The underside of an electric field vehicle has to be closed against splashes, mud and gravel. Nothing inside stands on this piece.

Datum: centre of the opening.
- The opening is 368 mm wide between the side walls and 538 mm long between two steel end bars. The joint all round is filled with sealant and needs about 0.5 mm.
- It lies against the underside of two rails, 25 mm wide, at x = ±171.5. Each has M5 threads at y = ±80 and ±240. After welding, these may sit 0.5 mm out of place.
- The end bars reach 3 mm below the rails, and the floor should not hang below them.
- The washers under the screw heads are 10.8 mm across.
- It should come off from below for cleaning, and weigh under 2 kg.
- 40 a year.

A flat sheet does the job, cut by laser with its holes in one go. At 3 mm it ends flush with the end bars, so nothing catches on a kerb except the screw heads. In 5052-H32, which stands up well to wet and mud, it weighs 1.6 kg; the same sheet in steel would weigh 4.6 kg.

The outline is 367 x 537 mm. That leaves a seam of 0.5 mm on every side for the sealant. The corners have a 2 mm radius.

Eight holes match the rails' threads. They are 6.6 mm wide for M5 screws, which gives 0.8 mm of play in every direction. The welded rails may be 0.5 mm out, and the sheet still has to be centred in its opening. The 10.8 mm washers cover the holes with 1 mm to spare even at full play.

The model, in CadQuery:

```python
"""Floor."""

import cadquery as cq

BODY_W = 406
BODY_L = 610
SIDE_T = 19
PANEL_T = 6
FLOOR_T = 3
FLOOR_R = 2
INNER_X, INNER_Y = BODY_W / 2 - SIDE_T, BODY_L / 2 - PANEL_T
SEAM = 0.5  # round the floor, filled with sealant
PANEL_W = 2 * (INNER_X - SEAM)
CLEAR = {3: 3.4, 4: 4.5, 5: 5.5, 6: 6.6, 8: 9}
TUBE = 25
TOW_BAR_W = 30
RAIL_X = INNER_X - TUBE / 2
LOW_RAIL_L = 2 * (INNER_Y - TOW_BAR_W)
FLOOR_SCREW_Y = (-240, -80, 80, 240)
FLOOR_SCREWS = [(s * RAIL_X, y) for s in (1, -1) for y in FLOOR_SCREW_Y]

floor = (
    cq.Workplane("XY")
    .rect(PANEL_W, LOW_RAIL_L - 2 * SEAM)
    .extrude(FLOOR_T)
    .edges("|Z")
    .fillet(FLOOR_R)
    .faces(">Z")
    .workplane()
    .pushPoints(FLOOR_SCREWS)
    .hole(CLEAR[6])
)

result = floor
```
